In the two largest joints of a robot arm, the supply leads run through the middle of a hollow motor shaft that spins at up to 2,400 rpm. They need a quiet sleeve that turns with the joint's slow output, and that also tells the encoder where the output stands. Make that sleeve: 80 a year.

Distances run back from the reducer's output face:
- 0 to 3: a collar, bore 10.04, glued on, ties the sleeve to the output
- 97.8 to 101.8: a ball bearing, 10 x 15 x 4, pressed on, steadies it in the motor shaft
- 102.6 to 105.1: an encoder ring, bore 10.05, glued on

Between collar and bearing the motor shaft's bore is 13.5. Three loose cores of up to 2.1 mm pass through. A plastic bush, 8 outside and 6 long, lines each end. Load is only the cores' twist.

The sleeve has to be light, straight and accurate only at its ends. I start from drawn 6061 tube, 12 outside and 8 inside, and turn down the two ends; the middle stays as drawn.

At 12 mm it clears the spinning shaft by 0.75 all round. The 8 mm bore takes the bushes, which leave 7 for three cores that together measure about 4.5.

The rear journal is 10.006 in diameter and 7.3 long. The bearing presses against its shoulder, and the encoder ring follows 0.8 behind, ending flush with the tube. With the bearing right beside it, the ring runs true, which the reading depends on.

The front end is turned to the same diameter for 3 mm, so the collar sits against a shoulder and sets the sleeve's place along the axis. Both ends keep a 1 mm wall, enough for a part that carries no torque to speak of. Chamfers of 0.3 lead the rings on.

CAD program (CadQuery, mm):

```python
"""Cable tube 25. Turned down at both ends: for the collar, and for the bearing and the encoder ring beside it.
The reducer's output face is z = 24; the brief's distances run from there toward -Z."""

import cadquery as cq

RUN_GAP = 0.8
CUP_FLANGE = 3
COLLAR_T = 3
ENCODER_T = 2.5
WAVE_ROOM = 1.5
TUBE_WALL = 2

tube_d, steady, width, brake_l = 12, (10, 15, 4), 7, 14
outz, length, stack, wind = 21, 55.5, 13, 5.5

z_out = CUP_FLANGE + outz
z_in = z_out + 1 - length
z_stack = z_in - 2
z_rotor = z_stack - stack
z_wall = z_rotor - wind - 1
z_back = z_wall - width - WAVE_ROOM
z_ring = z_back - brake_l - RUN_GAP - ENCODER_T
z_tube = z_ring - RUN_GAP - ENCODER_T

r, journal, shoulder, neck = tube_d / 2, steady[0] / 2 + 0.003, z_ring + steady[2], z_out - COLLAR_T

tube = (
    cq.Workplane("XZ")
    .polyline([
        (r - TUBE_WALL, z_tube), (journal - 0.3, z_tube), (journal, z_tube + 0.3), (journal, shoulder),
        (r, shoulder), (r, neck), (journal, neck), (journal, z_out - 0.3),
        (journal - 0.3, z_out), (r - TUBE_WALL, z_out),
    ])
    .close()
    .revolve(360, (0, 0, 0), (0, 1, 0))
)

result = tube
```
